This is the upper half of a rotary evaporator's sloping glass condenser, which closes it over the cooling coil and takes the vacuum hose and the sample feed. Measured along the axis from the open end of the lower half, a borosilicate tube 82 mm across with a 2.2 mm wall, the coil is 63 mm across and ends at 167 mm, and its last turn, 150 to 163 mm up, needs holding because coil and water weigh about 2.6 N; a feed plug with a 19/38 ground cone has its wide end at 274 mm and a 3 mm port 17 mm inside that, fed from below; and the vacuum nozzle has a GL14 screw cap and leads level to the rear. Full vacuum, acetone, ethanol and autoclaving at 121 °C are normal duty for the 1,000 made each year.

The dome is fused to the lower half, so it has the same borosilicate, the same 82 mm diameter and the same 2.2 mm wall. It is worked on the glass lathe and annealed.

Vacuum decides the end's shape. In the cylinder the air's pressure gives 0.1 x 41 / 2.2 = 1.9 MPa of compression, and in the half-round end about half of that. A flat end of the same wall would bend with at least 0.75 x 0.1 x (38.8 / 2.2)² = 23 MPa, too much for glass in lasting use.

The GL14 neck stands 169 mm up, just past the coil, so vapour has to pass every turn before it reaches the pump.

Three 4 mm glass rods run from the wall to the coil's last turn. Without them the coil would hang from its two water ends alone.

The end narrows to a neck with the 19/38 socket, ground after annealing. A stub of 3 mm bore enters it from below, level with the plug's port.

The model, in CadQuery:

```python
"""Condenser dome.

z runs down the condenser's slope. The lower half's open end is at z = -200, so a place h mm up from it is at z = -200 - h.
x points to the underside and y to the rear.
"""

import cadquery as cq
from math import acos, cos, degrees, radians, sin

GLASS_WALL = 2.2
JACKET_R = 41
FUSE_Z = -200
DOME_Z = -376
COCK_Z = -474
COCK_R = 9.4
COCK_L = 38
COCK_PORT_Z = -457
COIL_Z = -168
COIL_TURNS = 15
COIL_PITCH = 13
COIL_RADII = (28, 16)
COIL_D = 7
COIL_STAY_D, COIL_STAY_ANGLES = 4, (60, 150, 330)
PORTS = [(135, COIL_Z), (52, COIL_Z), (92, -369)]  # coolant in, coolant out, vacuum: angle and z
PORT_TOP = 57
PORT_THREAD = (14, 2.5)


def radial(tool, angle, z):
    """Lay a tool built along z so that it points outward at an angle and height."""
    return tool.rotate((0, 0, 0), (0, 1, 0), 90).rotate((0, 0, 0), (0, 0, 1), angle).translate((0, 0, z))


def arc(r, z, start, end):
    """Profile points on a sphere about z, between two angles from +z."""
    return [(round(r * sin(radians(t)), 6), z + r * cos(radians(t))) for t in (start, (start + end) / 2, end)]


def turned(points):
    """An (r, z) outline revolved about z."""
    return cq.Workplane("XZ").polyline(points).close().revolve(360, (0, 0, 0), (0, 1, 0))


def domed(neck, r, top):
    """A neck that opens into a dome of radius r and a straight jacket up to top."""
    start, mid, end = arc(r, DOME_Z, 157, 90)
    return (
        cq.Workplane("XZ")
        .polyline([(0, neck[0][1]), *neck, start])
        .threePointArc(mid, end)
        .lineTo(r, top)
        .lineTo(0, top)
        .close()
        .revolve(360, (0, 0, 0), (0, 1, 0))
    )


def round_at(body, z, r):
    """Fillet the circular edge at height z."""
    return body.edges(cq.selectors.NearestToPointSelector((0, 0, z))).fillet(r)


# Dome and stopcock barrel
cock_end = COCK_Z + COCK_L
outer = domed(
    [(13, COCK_Z), (13.5, COCK_Z + 1), (13.5, COCK_Z + 4), (12, COCK_Z + 6), (11, cock_end), (11, DOME_Z - 40)],
    JACKET_R,
    FUSE_Z,
)
outer = round_at(outer, DOME_Z - 40, 4)

inner = domed(
    [(COCK_R + 0.05, COCK_Z - 1), (COCK_R - COCK_L / 20, cock_end), (8.8, cock_end + 4), (8.8, DOME_Z - 38.3)],
    JACKET_R - GLASS_WALL,
    FUSE_Z + 1,
)
inner = round_at(inner, DOME_Z - 38.3, 6)

# Vacuum port
port_r = PORT_THREAD[0] / 2
port = turned([(0, JACKET_R - 1.5), (port_r + 2.5, JACKET_R - 1.5), (port_r, JACKET_R + 1.5), (port_r, PORT_TOP), (0, PORT_TOP)])
port = round_at(port, JACKET_R + 1.5, 4)
port_bore = turned(
    [(0, JACKET_R - 4), (2.5, JACKET_R - 4), (2.5, JACKET_R + 1), (4, JACKET_R + 3), (4, PORT_TOP + 1), (0, PORT_TOP + 1)]
)

# Stopcock inlet
inlet = turned([(0, 10), (3.2, 10), (2.7, 30), (0, 30)])
inlet_bore = cq.Workplane("XY", origin=(0, 0, 6)).circle(1.5).extrude(25)

dome = (
    outer.union(radial(port, *PORTS[2]))
    .union(radial(inlet, 0, COCK_PORT_Z))
    .cut(inner)
    .cut(radial(port_bore, *PORTS[2]))
    .cut(radial(inlet_bore, 0, COCK_PORT_Z))
)

# Glass rods from the wall, fused to the coil's last turn
wall = JACKET_R - GLASS_WALL / 2
stay_start = COIL_RADII[0] + COIL_D / 2
stay = cq.Workplane("XY", origin=(0, 0, stay_start)).circle(COIL_STAY_D / 2).extrude(wall - stay_start)
coil_start = PORTS[0][0] + degrees(acos(COIL_RADII[0] / wall))
for angle in COIL_STAY_ANGLES:
    turns = COIL_TURNS - 1 + (angle - coil_start) % 360 / 360
    dome = dome.union(radial(stay, angle, COIL_Z - COIL_PITCH * turns))

result = dome
```
